- The forearm of a lifting arm hangs from this upright spindle and swings on it.
- Heights are measured from the top of the forearm's 15 mm head plate, to which the spindle is permanently joined.
- Two taper roller bearings with 55 mm bores, 23 mm wide, at 52 to 75 and 159 to 182 mm. A 14 mm slotted nut, M55 × 2, clamps their inner rings down, with a loose spacer between them.
- A lip seal for a 70 mm shaft runs at 40 to 50 mm.
- A cap closes the housing at 203 mm. A grease nipple in the cap feeds both bearings from above.
- Under the head plate the forearm is a hollow, vented tube.
- Load: 1.7 kN m of bending and 1.6 kN down. Both turn with the spindle.
- 150 a year.

Joining to the head plate for good points to welding, so the spindle is turned from S355, which welds without trouble. A 60 mm spigot fills the plate's thickness, and the 70 mm body above it rests on the plate.

That body is also the seal's track. It ends at 52 mm in the shoulder that carries the lower bearing. The worst section is just above: 1.7 kN m on a solid 55 mm gives 104 MPa. As the load turns with the spindle, this stress doesn't reverse when the arm swings.

For the same reason the inner rings don't creep, and they can be a sliding fit. The two seats are ground to 54.98 mm. Between them the shaft is relieved to 53 mm, so the upper seat is the only other tight place for the lower ring to pass. The thread ends at 200 mm, 3 mm under the cap.

The spindle is solid, as nothing has to pass through it. A 19.25 mm bore would save 0.5 kg, but it would be open at the top, so grease from the nipple would run over the spindle's end and down the hole into the forearm's tube, instead of through the bearings. There is only a centre hole in each end, 4 mm deep, for turning and grinding.

The part in CadQuery (millimetres):

```python
"""Elbow spindle, drawn upside down: z = 0 is the housing's lower end, 40 mm above the head plate, and a height h lies at z = 40 - h."""

import cadquery as cq

LEAD = 1  # lead-in chamfers
BORE, WIDTH, SPAN = 55, 23, 130  # ISO 355 bearings 32011
SEAL = 70
NUT_H, PITCH = 14, 2
SEAL_ROOM = 12
SLIP = 0.02
THREAD_RELIEF = 5
CENTRE_DEPTH = 4  # a 60 degree centre hole in each end; a through bore would drain the grease
CALIPER_H = 40
ARM_PLATE_T = 15
ARM_SPIGOT = 60


def journals():
    """A spindle from its thread's end up to the shoulder behind the fixed cone."""
    r, seat, cone = BORE / 2, (BORE - SLIP) / 2, -SEAL_ROOM - SPAN
    end, root = cone - NUT_H - 4, BORE / 2 - 0.75 * PITCH
    return [
        (root, end),
        (r, end + r - root),
        (r, cone - 2),
        (root, cone - 2),
        (root, cone - 2 + THREAD_RELIEF),
        (seat, cone - 2 + THREAD_RELIEF),
        (seat, cone + WIDTH + 2),
        (r - 1, cone + WIDTH + 4),
        (r - 1, -SEAL_ROOM - WIDTH - 4),
        (seat, -SEAL_ROOM - WIDTH - 2),
        (seat, -SEAL_ROOM),
        (SEAL / 2 - 0.6, -SEAL_ROOM),
        (SEAL / 2, -SEAL_ROOM + 1.6),
    ]


def elbow_spindle_outline():
    top = CALIPER_H + ARM_PLATE_T
    return [
        *journals(),
        (SEAL / 2, CALIPER_H),
        (ARM_SPIGOT / 2, CALIPER_H),
        (ARM_SPIGOT / 2, top - LEAD),
        (ARM_SPIGOT / 2 - LEAD, top),
    ]


outline = elbow_spindle_outline()
end, top, centre = outline[0][1], outline[-1][1], CENTRE_DEPTH / 3**0.5
spindle = (
    cq.Workplane("XZ")
    .polyline([(0, end + CENTRE_DEPTH), (centre, end), *outline, (centre, top), (0, top - CENTRE_DEPTH)])
    .close()
    .revolve(360, (0, 0), (0, 1))
)

result = spindle
```
